The purge valve of a solvent pump needs its moving spindle. Shut, it holds 41 MPa on a 2 mm seat. Two turns open, it lets solvent out through its own front end, where a priming syringe (Luer, 6 % taper) plugs in.

All depths are from the valve block's front face.

- Thread M10 x 1, 8.8 deep; then 9 mm bore to 12.5; then 8 mm bore to the seat at 25. The 8 mm bore starts with a lead-in for the O-ring, 8.7 mm at its mouth, which ends 13.46 deep.
- O-ring 6 x 1 seals in the 8 mm bore, and must stay there when open.
- M3 stop screw from the side, axis 11 deep, its tip 3 mm from the centre line. It limits the lift to 2 mm.
- Plastic sealing tip: 4.06 mm shank for a press fit in 4 mm, 3.5 long in all, with a 90 degree cone that starts 1.2 mm across; pressed in to leave 1.5 proud. When shut, the spindle's rear end stands 1.1 mm off the seat.
- Knob: 8 mm bore, 18 deep, rear face 5.1 mm before the block when shut, fixed by an M4 set screw 9.5 from that face.

The medium is tetrahydrofuran.

Solvent has to leave through the spindle itself, so the spindle is a tube. I turn it from 316 bar, 47 mm long, mill one flat and drill the cross hole in a jig.

From the rear: a 2 mm deep pocket takes the tip's shank. The body round it and just ahead of it is 6.5 mm across, which leaves a ring of space in the 8 mm bore. A 1.5 mm cross hole leads from there into a 2.5 mm way, which widens to 3.7 mm ahead of the stop screw's groove and ends in the Luer cone, 4.29 mm at its mouth.

The O-ring's groove is 6.3 mm across and 1.4 wide, ahead of the cross hole, so the thread stays dry. Next comes a groove of 5 mm for the stop screw. Its inner wall meets the screw after 2 mm of lift, with the ring still in its bore. A stock M3 x 12 may be 0.35 mm too long, and its tip then ends 2.65 mm from the centre line. In a groove of 5.6 mm it would foul the floor by 0.15 mm and jam the spindle; here it clears the floor by 0.15 mm.

That groove is the weakest section, with a wall of 1.25 mm; a way of 3.7 mm all through would leave only 0.65 mm. Pressure on the seat gives 3.14 mm² x 41 = 129 N, over 14.7 mm², or 9 MPa. The knob has to press harder than that to seal; 500 N by hand would be 34 MPa, against the 205 MPa at which 316 yields. The M10 x 1 thread carries this into the block. The block is 316 too, and such a pair can gall, so the thread gets PFPE grease, which tetrahydrofuran doesn't dissolve. A flat 0.5 deep and 12 long takes the knob's set screw.

CAD program (OpenSCAD, mm):

```openscad
/*
Purge stem. Hollow, and ends inside the knob: a priming syringe seats in its Luer cone, and the knob stays dry.

z = 0 is the stem's rear end, 23.9 behind the valve block's front face when shut; +z points forward, to the knob.
STOP_AT, STEM_SEAT and STEM_SHUT count from the block's rear face, which lies 36.5 behind its front face.
*/

$fn = 96;
eps = 0.01;

FLAT = 0.5;  // depth of a shaft's flat for a set screw
PURGE_LENGTH = 36.5;
SEAT_DEPTH = 25;
STEM_LENGTH = 47;
STEM_D = 8;
STEM_THREAD = 10;
STEM_SEAL = 8;
STEM_FLAT = 12;
STEM_LIFT = 2;
STOP_AT = 25.5;
STOP_D = 3;

// ISO 80369-7 female cone
LUER_MOUTH = 4.29;
LUER_DEPTH = 7.5;
LUER_TAPER = 0.06;

// a 90 degree cone
TIP_D = 4;
TIP_LENGTH = 3.5;
TIP_PROUD = 1.5;
TIP_POINT = 1.2;
SEAT_D = 2;

STEM_SEAT = PURGE_LENGTH - SEAT_DEPTH;
STEM_SHUT = STEM_SEAT + TIP_PROUD - (SEAT_D - TIP_POINT) / 2;
STEM_GROOVE = [6.3, 7, 8.4];  // diameter, low, high
STEM_SCREW = [16.7, 28];
STOP_GROOVE = [5, STOP_AT - STOP_D / 2 - STEM_SHUT - STEM_LIFT, STEM_SCREW[0]];  // clears a stop screw that is 0.35 too long
WAY_STEP = 20;  // behind this the way is narrower, which keeps a wall under the stop screw's groove
WAY_D = 3.7;
NARROW_D = 2.5;
NARROW_END = 3.2;
CROSS_D = 1.5;
CROSS_Z = 4.1;
CROSS_DEPTH = 3.25;

// [diameter, z]
STEM_PROFILE = [
    [0, 0],
    [6.5, 0],
    [6.5, 5.2],
    [STEM_SEAL - 0.06, 6],
    [STEM_SEAL - 0.06, STEM_SCREW[0]],
    [STEM_THREAD - 1.4, STEM_SCREW[0]],
    [STEM_THREAD, STEM_SCREW[0] + 0.7],
    [STEM_THREAD, STEM_SCREW[1] - 0.7],
    [STEM_THREAD - 1.4, STEM_SCREW[1]],
    [STEM_D - 0.03, STEM_SCREW[1]],
    [STEM_D - 0.03, STEM_LENGTH - 0.4],
    [STEM_D - 0.83, STEM_LENGTH],
    [0, STEM_LENGTH]
];

// Half sections, with the axis at x = 0

module outline() {
    polygon([for (p = STEM_PROFILE) [p[0] / 2, p[1]]]);
}

module groove(g) {
    translate([g[0] / 2, g[1]])
        square([(STEM_THREAD - g[0]) / 2 + eps, g[2] - g[1]]);
}

module bore(d, z0, z1) {
    translate([-eps, z0])
        square([d / 2 + eps, z1 - z0]);
}

module luer_cone() {
    low = STEM_LENGTH - LUER_DEPTH;
    polygon([
        [-eps, low],
        [(LUER_MOUTH - LUER_TAPER * LUER_DEPTH) / 2, low],
        [LUER_MOUTH / 2, STEM_LENGTH],
        [LUER_MOUTH / 2, STEM_LENGTH + eps],
        [-eps, STEM_LENGTH + eps]
    ]);
}

module turned() {
    rotate_extrude()
        difference() {
            outline();
            groove(STEM_GROOVE);
            groove(STOP_GROOVE);
            luer_cone();
            bore(TIP_D, -eps, TIP_LENGTH - TIP_PROUD);
            bore(WAY_D, WAY_STEP, STEM_LENGTH + eps);
            bore(NARROW_D, NARROW_END, WAY_STEP + eps);
        }
}

module stem() {
    difference() {
        turned();

        // flat for the knob's set screw
        translate([-STEM_D, -STEM_D, STEM_LENGTH - STEM_FLAT])
            cube([2 * STEM_D, STEM_D / 2 + FLAT, STEM_FLAT + eps]);

        // cross hole into the way
        translate([0, 0, CROSS_Z])
            rotate([0, 90, 0])
                cylinder(d = CROSS_D, h = CROSS_DEPTH + eps);
    }
}

stem();
```
